During assembly a crane lifts an alternator, first alone and then coupled to its engine, by a point on top of the alternator's frame, a level steel barrel of 412 mm outside diameter with a 4 mm wall. Along the shaft from the engine's mounting face, this point's middle is at 245 mm, between an end ring that stops at 146 mm and a terminal box that begins at 315 mm; under the barrel's crown a bar 30 mm wide ties it to the stator core from 205 to 455 mm. The slings may share badly, so assume that all 750 kg hang here from one hook, 14.7 kN with a factor of 2 for snatching, and that the pull may lean along the shaft; 300 are needed a year.

The eye is a 12 mm plate of S235, cut by laser and welded to the barrel. It stands in the plane of the shaft. Its foot is then a straight cut on the barrel's crown, and a leaning sling bends the plate edgewise, where it is stiff.

The foot is 100 mm long, from 195 to 295 mm. Of this, 90 mm stand above the bar that leads to the core, so the pull doesn't hang on the 4 mm wall alone.

A 40 mm hole takes the hook, with its centre 45 mm above the barrel. At that height the plate is 78.8 mm wide, which leaves 2 x 19.4 x 12 = 466 mm² beside the hole. 14,700 / 466 = 32 MPa, against a yield of 235 MPa. Toward the top the plate narrows, and its corners are rounded at 28 mm.

CAD program (OpenSCAD, mm):

```openscad
// Lifting eye. The origin is the middle of its foot, on the barrel's crown and 245 mm from the engine's mounting face; y points up and z along the shaft.

$fn = 96;

EYE_T = 12;
EYE_HOLE = 40;
EYE_L = 85;        // from the root to the tip
EYE_ROOT = 100;    // width at the root
EYE_TIP = 60;      // width at the tip, before rounding
EYE_R = 28;        // radius of the tip's corners
HOLE_Y = 45;

// The plate's outline, rounded at the tip and sharp at the root.
module outline() {
    // The taper runs on behind the root, so that only the tip's rounding remains.
    tail = 2 * EYE_ROOT - EYE_TIP;

    intersection() {
        offset(r = EYE_R) offset(delta = -EYE_R)
            polygon([
                [-EYE_L, -tail / 2],
                [EYE_L, -EYE_TIP / 2],
                [EYE_L, EYE_TIP / 2],
                [-EYE_L, tail / 2]
            ]);
        translate([0, -EYE_ROOT])
            square([2 * EYE_L, 2 * EYE_ROOT]);
    }
}

module eye() {
    rotate([90, 0, 90])
        linear_extrude(height = EYE_T, center = true)
            difference() {
                outline();
                translate([HOLE_Y, 0]) circle(d = EYE_HOLE);
            }
}

eye();
```
